In a servo gearbox this wheel turns about a fixed tower with a bearing bush on top. Heights are from the deck that the tower stands on; mm.
- Tower: Ø6.6 at its foot, 4.8 high; the bush in it reaches 4.9.
- Driven by a steel pinion of 13 teeth, module 0.3, 20 degrees, shift +0.4, at 9.0 centres, toothed from 1.45 to 3.55. Ratio 47:13.
- Turns a steel pinion above the tower and must not slip on it at 0.073 N m. That pinion's hub is Ø3.53, with tooth stumps round it, from 4.95 to 6.55.
- Beneath: two screw heads up to 1.3, and a neighbouring wheel up to 1.45.
- Above 3.6, another pinion leaves a radius of 5.65 free.
- The whole gear can float 0.25 in all: from the heights given here, 0.2 up and 0.05 down.
- Greased, about 630 rpm; 30,000 a year.

The teeth have to run low beside the tower while the hub sits on top of it, so the wheel becomes a hat. A toothed brim of 1.4 mm carries a sleeve 9.2 mm outside and 7.2 mm inside, closed by a 1.5 mm crown. The sleeve clears the tower by 0.3 mm and the pinion outside it by about 1 mm.

The brim has 47 teeth with a shift of -0.4, matching the pinion at 9.0 mm centres. Load on them is 0.073 N m / 7.05 mm, about 10 N, so brass will do against a steel pinion.

I turn the hat from bar in one piece and hob the teeth on its reamed bore, so that they run true to it. The bore is 3.5 mm. The 3.53 mm hub is pressed in and its tooth stumps bite into the brass.

CAD program (build123d, mm):

```python
"""Hat wheel. Its crown covers the tower. Origin: the underside of the toothed brim, 1.8 above the deck."""

import math
from collections import namedtuple
from build123d import *

ON_BASE = (Align.CENTER, Align.CENTER, Align.MIN)
DECK_Z = 23  # the deck that the tower stands on, above the base of the servo's case
Teeth = namedtuple("Teeth", "module count shift pressure_angle backlash")
HAT_WHEEL = Teeth(0.3, 47, -0.4, 20, 0.02)
BUSH_L = 1.6
BUSH_PROUD = 0.1
BUSH_SEAT_L = BUSH_L - BUSH_PROUD
END_PLAY, EDGE = 0.05, 0.15  # under each gear, of the 0.25 that it can float; broken edges
HUB_PROUD = 0.1
SMALL_FACE = 2.1
HAT_HUB_D, HAT_CROWN_T = 3.5, 1.5
FIRST_FACE = 1.2
HAT_FACE = 1.4
HAT_D, HAT_BORE = 9.2, 7.2
SMALL_HUB_L = FIRST_FACE + HUB_PROUD
HAT_HUB_L = HAT_CROWN_T + HUB_PROUD
DECK_BUSH_Z = DECK_Z - BUSH_SEAT_L
TOWER_BUSH_Z = 26.3
GEAR_1_Z = DECK_BUSH_Z + BUSH_L + END_PLAY
GEAR_2_Z = TOWER_BUSH_Z + BUSH_L + END_PLAY
HAT_Z = GEAR_1_Z + SMALL_HUB_L + (SMALL_FACE - HAT_FACE) / 2
HAT_H = GEAR_2_Z + HAT_HUB_L - HAT_Z


def tip_d(teeth):
    return teeth.module * (teeth.count + 2 + 2 * teeth.shift)


def root_d(teeth):
    return teeth.module * (teeth.count - 2.5 + 2 * teeth.shift)


def toothed(teeth):
    """Outline of an involute spur gear, with a tooth on +X."""
    alpha = math.radians(teeth.pressure_angle)
    pitch, tip, root = teeth.module * teeth.count / 2, tip_d(teeth) / 2, root_d(teeth) / 2
    base = pitch * math.cos(alpha)
    thickness = teeth.module * (math.pi / 2 + 2 * teeth.shift * math.tan(alpha)) - teeth.backlash

    def flank(r, tooth, side):
        roll = math.acos(base / max(r, base))
        half = thickness / (2 * pitch) + math.tan(alpha) - alpha - math.tan(roll) + roll
        angle = 2 * math.pi * tooth / teeth.count + side * half
        return r * math.cos(angle), r * math.sin(angle)

    foot = base if base > root + 0.1 * teeth.module else root
    with BuildSketch(mode=Mode.PRIVATE) as outline:
        with BuildLine():
            for k in range(teeth.count):
                for side in (-1, 1):
                    ThreePointArc(*(flank(r, k, side) for r in (foot, (foot + tip) / 2, tip)))
                    if foot > root:
                        Line(flank(root, k, side), flank(foot, k, side))
                ThreePointArc(flank(tip, k, -1), flank(tip, k, 0), flank(tip, k, 1))
                ThreePointArc(flank(root, k, 1), flank(root, k + 0.5, 0), flank(root, k + 1, -1))
        make_face()
    return outline.sketch


with BuildPart() as wheel:
    extrude(toothed(HAT_WHEEL), HAT_FACE)
    Cylinder(HAT_D / 2, HAT_H, align=ON_BASE)
    Cylinder(HAT_BORE / 2, HAT_H - HAT_CROWN_T, align=ON_BASE, mode=Mode.SUBTRACT)
    Cylinder(HAT_HUB_D / 2, HAT_H, align=ON_BASE, mode=Mode.SUBTRACT)
    chamfer(wheel.edges().group_by(Axis.Z)[-1], EDGE)

result = wheel.part
```
